Two jobs in one part: keep fingers and feet from the mower's blade, and let the owner turn the cutting unit to set its height. The datum is the blade's underside, on its axis.

The blade is 290 mm across and 2 mm thick. The part hangs under the motor's cup, whose lower face is at +23 mm, with five M4 threads on a 68.4 mm circle. Keep a 56 mm circle free in the middle for the blade's boss and the motor's screws. Cup, part and blade rise together, 5 mm for each 36° of turn anticlockwise, seen from above, over ten settings. At the highest, the tub's floor is at +30 mm, and the part should stop against it. A pointer on the tub's left side shows the setting, from 25 to 70 mm above the ground; at 45 mm, one of the cup's five threads lies straight ahead of the axis. The driven wheels begin 185 mm either side of the middle. Air must reach the cup, which cools the motor, and grass must reach the blade.

Because the part travels with the blade, it can guard it equally at every setting. It is a dish over the blade with a comb round it. The comb starts 4 mm outside the blade's circle and hangs to 5 mm below the blade's underside. Its 180 teeth, 2.4 mm thick at the root, leave gaps of 2.8 to 3.7 mm, which keep fingers out. With 72 such teeth the gaps would be about 11 mm and let a child's finger in, and the blade runs only 12 mm behind the comb's outer face. Even 144 teeth would leave 4 to 5 mm: where children can reach, ISO 13857 asks for 20 mm behind a slot of 4 to 6 mm, but for only 2 mm behind one of up to 4 mm. Narrow gaps also hold back grass, so a trial on a lawn must show that enough still comes in.

The rim is 314 mm across, so the hand stays outside the blade and has a long lever. Fingertips can still curl under the comb to the blade, so the mower must be switched off, and the blade at rest, before a hand goes to the rim. Ten ticks on it grow taller with the cutting height and pass the tub's pointer.

Ten ribs on top stiffen the dish and end at +30 mm, where they meet the tub's floor and stop the travel. Ten more lie below. Between them, ten slots of 20 × 10 mm let the blade's draught past the cup.

Glass-filled polypropylene takes wet grass well, and one mould forms dish, comb and ticks together.

The model, in build123d:

```python
"""Height ring. The blade's guard, and the grip that sets the cutting height: a dish over the blade, whose comb hangs round it and 5 under it at every height.
Its slots let the blade's draught past the cup; its ribs meet the tub at the highest cut; its ticks grow with the cut."""

import math
from build123d import *

WALL = 3
DRAFT = 1
FLOOR_Z = 100
CUT_HEIGHT = 45
CUT_LOW = 25
CUT_HIGH = 70
BLADE_R = 145
CUP_R = 42
CUP_Z = 23
LEAD = 50
STARTS = 5
NOTCHES = 10
RING_R = 157
RING_TOP = FLOOR_Z - CUT_HIGH
RING_WALL = 2.5
RING_BORE_R = 29
RING_SCREW_R = 34.2
COMB_R, COMB_ROOT, COMB_TIP, COMB_TEETH, COMB_T = BLADE_R + 4, 8, -5, 180, 2.4  # gaps under 4 keep a child's finger out


def tan(degrees):
    return math.tan(math.radians(degrees))


def polar(radius, degrees):
    return radius * math.cos(math.radians(degrees)), radius * math.sin(math.radians(degrees))


def circle_of(radius, count, start=0):
    return [polar(radius, start + k * 360 / count) for k in range(count)]


def outline(points, plane=Plane.XY):
    """A flat face inside straight lines."""
    return plane * Face(Wire.make_polygon([Vector(*p) for p in points]))


def half_section(profile):
    """A flat face inside straight lines; a point's third number rounds its corner."""
    face = outline([point[:2] for point in profile])
    for r, z, radius in (point for point in profile if point[2:]):
        face = face.fillet_2d(radius, [face.vertices().sort_by_distance((r, z, 0))[0]])
    return face


def turned(profile, at=(0, 0, 0)):
    """A half section of (radius, z) points, revolved about z."""
    return Pos(*at) * Solid.revolve(Plane.XZ * half_section(profile), 360, Axis.Z)


def inset(points, by):
    """The corners of an anticlockwise outline whose sides have moved inward."""
    corners = []
    for before, here, after in zip(points[-1:] + points[:-1], points, points[1:] + points[:1]):
        u, v = (Vector(*here) - Vector(*before)).normalized(), (Vector(*after) - Vector(*here)).normalized()
        step = Vector(-u.Y - v.Y, u.X + v.X) * (by / (1 + u.dot(v)))
        corners.append((here[0] + step.X, here[1] + step.Y))
    return corners


def tapered(points, z0, z1, draft=DRAFT):
    """An anticlockwise outline at z0, whose walls lean in toward z1."""
    top = inset(points, abs(z1 - z0) * tan(draft))
    rings = [[(*p, z0) for p in points], [(*p, z1) for p in top]]
    sides = [outline([rings[0][k - 1], rings[0][k], rings[1][k], rings[1][k - 1]]) for k in range(len(points))]
    return Solid(Shell([*sides, *map(outline, rings)])).fix()


def rib(a, b, thick, z0, z1, draft=0.6):
    """A wall from a to b, of that thickness at its root z0."""
    across = (Vector(*b) - Vector(*a)).normalized().rotate(Axis.Z, 90) * (thick / 2)
    return tapered([((p + across * s).X, (p + across * s).Y) for p, s in ((Vector(*a), -1), (Vector(*b), -1), (Vector(*b), 1), (Vector(*a), 1))], z0, z1, draft)


TURN_LOW, TURN_HIGH = ((cut - CUT_HEIGHT) * 360 / LEAD for cut in (CUT_LOW, CUT_HIGH))
RING_SCREWS = circle_of(RING_SCREW_R, STARTS)
RING_CROWN = [(RING_BORE_R, CUP_Z), (68, CUP_Z), (COMB_R - 4, CUP_Z - 3), (COMB_R + 1.6, CUP_Z - 7), (COMB_R + RING_WALL, COMB_ROOT + RING_WALL), (RING_R - 0.3, COMB_ROOT + RING_WALL), (RING_R, COMB_ROOT)]
RING_UNDERSIDE = [(COMB_R, COMB_ROOT), (COMB_R - 0.7, CUP_Z - 8.5), (COMB_R - 5, CUP_Z - 3 - RING_WALL), (68, CUP_Z - WALL), (RING_BORE_R, CUP_Z - WALL)]

under = CUP_Z - WALL
upper = rib((CUP_R + 0.3, 0), (COMB_R - 5, 0), 2, under, RING_TOP + 1) & turned([(40, CUP_Z - 1), (68, CUP_Z - 1), (COMB_R - 4, CUP_Z - 4), (COMB_R - 4, CUP_Z - 1), (110, RING_TOP), (40, RING_TOP)])
lower = rib((RING_BORE_R + 0.5, 0), (100, 0), 2, under + 1, under - 9) & turned([(RING_BORE_R, under + 1), (101, under + 1), (101, under - 0.5), (56, under - 8), (RING_BORE_R, under - 8)])
with BuildPart() as ring:
    with BuildSketch(Plane.XZ):
        Polygon(*RING_CROWN, *RING_UNDERSIDE, align=None)
    revolve(axis=Axis.Z)
    with PolarLocations(0, NOTCHES, 18):
        add([upper, lower])
    with PolarLocations(0, COMB_TEETH, 180 / COMB_TEETH):
        add(rib((COMB_R + 0.1, 0), (RING_R - 0.3, 0), COMB_T, COMB_ROOT, COMB_TIP, 1.5))
    for step in range(NOTCHES):
        add(Rot(0, 0, 90 - TURN_LOW - step * 360 / NOTCHES) * rib((COMB_R, 0), (RING_R - 1, 0), 2, COMB_ROOT + RING_WALL - 1, COMB_ROOT + RING_WALL + 2 + step))
    with BuildSketch(Plane.XY.offset(under)):
        with PolarLocations(56, NOTCHES):
            SlotOverall(20, 10)
        with Locations(*RING_SCREWS):
            Circle(4.5 / 2)
    extrude(amount=WALL, mode=Mode.SUBTRACT)

result = ring.part
```
